Four wires of 1.9 mm leave a motor's frame through its flat top, and we need the housing that guides them out. They rise in one row, 4.2 mm apart; the row's centre on the flat is the datum.

The frame's window is 18.8 × 3.3 mm with 1.5 mm corners, centred 3.25 mm to the rear. Its outer edge has a 0.5 mm chamfer. The wall there is 2.5 mm thick in the middle and 4.2 mm at the window's ends. Three wires enter it from the rear, below the wall, and must not rub on its edge. The fourth starts at an earth screw, 0.9 mm forward and 5.3 mm to one side, whose 5.6 mm head ends 3.2 mm above the flat and has a 6 mm washer beneath.

A rubber seal of 17.2 × 8.6 × 2 mm goes round the wires under your roof and needs squeezing at its edges. Resin then fills everything below it. Another part begins 8.5 mm to the rear, but its two screw heads reach forward to 6.1 mm; height is limited to 18 mm. Dust and water jets (IP55); 30,000 a year.

The piece is a box, open below, moulded in flame-retardant PBT-GF30. It measures 20 × 11 × 13 mm and has 1.5 mm walls. Its rear wall ends 0.6 mm short of the screw heads behind it. The box covers the whole window, but at the rear and the sides it reaches only 0.07 mm past the chamfer. Epoxy glue under its foot must therefore fill the chamfer; it holds the box, and keeps water out and the resin in. Inside, a 17 × 8 mm room takes the earth screw's head and clears its washer by just 0.1 mm. The room's 0.6° draft narrows it to about 16.8 × 7.8 mm near the roof, which squeezes the seal.

Tongues 0.8 mm thick reach into the window with 0.1 mm of play. They locate the box and line the window on three sides. The two side tongues are 5.5 mm deep, since the wall is thickest there. The rear one stops at 1.8 mm, so that the wires can come in beneath it. Below it the wall stays bare, for 0.7 mm in the middle and up to 1.9 mm beside the side tongues. The window's front edge is bare too. The resin must hold the wires off both, so they have to be kept clear of these edges until it has set.

The four holes in the roof are 2 mm, close round the wires, so the seal has support right up to them. The roof's top is sunk by 0.3 mm. Outside there are two ears, a low ledge and three flutes. All of them draw along the wires' direction, so the mould needs no slides.

The model, in FreeCAD:

```python
"""Power outlet."""

import math

import FreeCAD as App
import Part
from FreeCAD import Vector

LEAD_IN = 0.3
CORE_DRAFT = 0.6
WINDOW_L = 3.3
WINDOW_R = 1.5
WINDOW_AT = 75.75
BOBBIN_PLAY = 0.1
OUTLET_W, OUTLET_L, OUTLET_H = 20, 11, 13
OUTLET_AT = 72.5
OUTLET_WALL, OUTLET_R = 1.5, 1.5
OUTLET_LEDGE, OUTLET_LEDGE_H = 0.6, 6.5
OUTLET_SLOT_W, OUTLET_SLOT_L, OUTLET_SLOT_PITCH = 2, 0.5, 6
OUTLET_FOOT_H, OUTLET_EAR, OUTLET_EAR_L, OUTLET_EAR_Y = 3, 0.7, 5, -2
OUTLET_PANEL_DEEP, OUTLET_PANEL_RIM = 0.3, 1.8
TONGUE_T, TONGUE_DEEP, TONGUE_REAR_DEEP = 0.8, 5.5, 1.8
WIRE_PITCH = 4.2
POWER_WIRE_HOLE = 2
WIRE_XS = [(1.5 - k) * WIRE_PITCH for k in range(4)]  # the row of wires, centred on the datum


def outline(width, length, radius, z, x=0, y=0):
    """A rectangle centred on x, y, with rounded corners unless the radius is 0."""
    dx, dy = width / 2 - radius, length / 2 - radius
    corners = [Vector(x + sx * dx, y + sy * dy, z) for sx, sy in ((1, 1), (-1, 1), (-1, -1), (1, -1))]
    if radius == 0:
        return Part.makePolygon(corners + corners[:1])
    arcs = [Part.makeCircle(radius, c, Vector(0, 0, 1), 90 * k, 90 * k + 90) for k, c in enumerate(corners)]
    edges = []
    for k, arc in enumerate(arcs):
        following = arcs[(k + 1) % 4]
        edges += [arc, Part.makeLine(arc.Vertexes[-1].Point, following.Vertexes[0].Point)]
    return Part.Wire(edges)


def drafted(width, length, radius, z, height, taper=CORE_DRAFT, x=0, y=0):
    """A block from z to z + height that narrows by the taper on every side."""
    inset = abs(height) * math.tan(math.radians(taper))
    end_radius = radius - inset if radius else 0
    start = outline(width, length, radius, z, x, y)
    end = outline(width - 2 * inset, length - 2 * inset, end_radius, z + height, x, y)
    return Part.makeLoft([start, end], True, True)


def outlet_room(height, taper):
    return drafted(OUTLET_W - 2 * OUTLET_WALL, OUTLET_L - 2 * OUTLET_WALL, OUTLET_R / 2, 0, height, taper)


tongue_w = OUTLET_W - 2 * (OUTLET_WALL - TONGUE_T)
tongue_end = OUTLET_L / 2 - OUTLET_WALL + TONGUE_T
tongue_from = WINDOW_AT - WINDOW_L / 2 + BOBBIN_PLAY - OUTLET_AT

waist = drafted(OUTLET_W, OUTLET_L, OUTLET_R, OUTLET_FOOT_H, OUTLET_H - OUTLET_FOOT_H)
top_edges = [e for e in waist.Edges if e.CenterOfMass.z > OUTLET_H - 0.01]
outlet = waist.makeFillet(OUTLET_LEDGE, top_edges)

# the ledge across the front
ledge_w = OUTLET_W - 4 * OUTLET_R
ledge = drafted(ledge_w, 2 * OUTLET_LEDGE, 0, OUTLET_FOOT_H, OUTLET_LEDGE_H - OUTLET_FOOT_H, y=-OUTLET_L / 2)
foot = drafted(OUTLET_W, OUTLET_L, OUTLET_R, OUTLET_FOOT_H, -OUTLET_FOOT_H)
ledge_foot = drafted(ledge_w, 2 * OUTLET_LEDGE, 0, OUTLET_FOOT_H, -OUTLET_FOOT_H, y=-OUTLET_L / 2)
outlet = outlet.fuse(ledge).fuse(foot.fuse(ledge_foot)).removeSplitter()

# an ear on each side
ears = drafted(
    OUTLET_W + 2 * OUTLET_EAR,
    OUTLET_EAR_L,
    OUTLET_EAR / 2,
    OUTLET_FOOT_H,
    OUTLET_H - OUTLET_LEDGE - OUTLET_FOOT_H,
    y=OUTLET_EAR_Y,
)
outlet = outlet.fuse(ears).removeSplitter()

# the sunk panel from which the wires rise
panel = Part.Face(
    outline(OUTLET_W - 2 * OUTLET_PANEL_RIM, OUTLET_L - 2 * OUTLET_PANEL_RIM, OUTLET_R / 2, OUTLET_H)
).extrude(Vector(0, 0, -OUTLET_PANEL_DEEP))
outlet = outlet.cut(panel)

# three flutes in the front, above the ledge
for k in (-1, 0, 1):
    flute = drafted(
        OUTLET_SLOT_W,
        2 * OUTLET_SLOT_L,
        0,
        OUTLET_H,
        -OUTLET_LEDGE_H / 2,
        x=k * OUTLET_SLOT_PITCH,
        y=-OUTLET_L / 2,
    )
    outlet = outlet.cut(flute)

# tongues that line the frame's window
tongues = drafted(
    tongue_w,
    tongue_end - tongue_from,
    WINDOW_R - LEAD_IN / 2,
    0,
    -TONGUE_DEEP,
    y=(tongue_from + tongue_end) / 2,
)
outlet = outlet.fuse(tongues).removeSplitter()
outlet = outlet.cut(outlet_room(-TONGUE_DEEP, -CORE_DRAFT))
rear = drafted(
    OUTLET_W - 2 * OUTLET_WALL - OUTLET_R / 2,
    2 * OUTLET_L,
    0,
    -TONGUE_REAR_DEEP,
    -TONGUE_DEEP,
    -CORE_DRAFT,
)
outlet = outlet.cut(rear)
outlet = outlet.cut(outlet_room(OUTLET_H - OUTLET_WALL, CORE_DRAFT))

for x in WIRE_XS:
    hole = Part.makeCylinder(POWER_WIRE_HOLE / 2, OUTLET_WALL, Vector(x, 0, OUTLET_H - OUTLET_WALL))
    outlet = outlet.cut(hole)

result = outlet.removeSplitter()
Part.show(result)
```
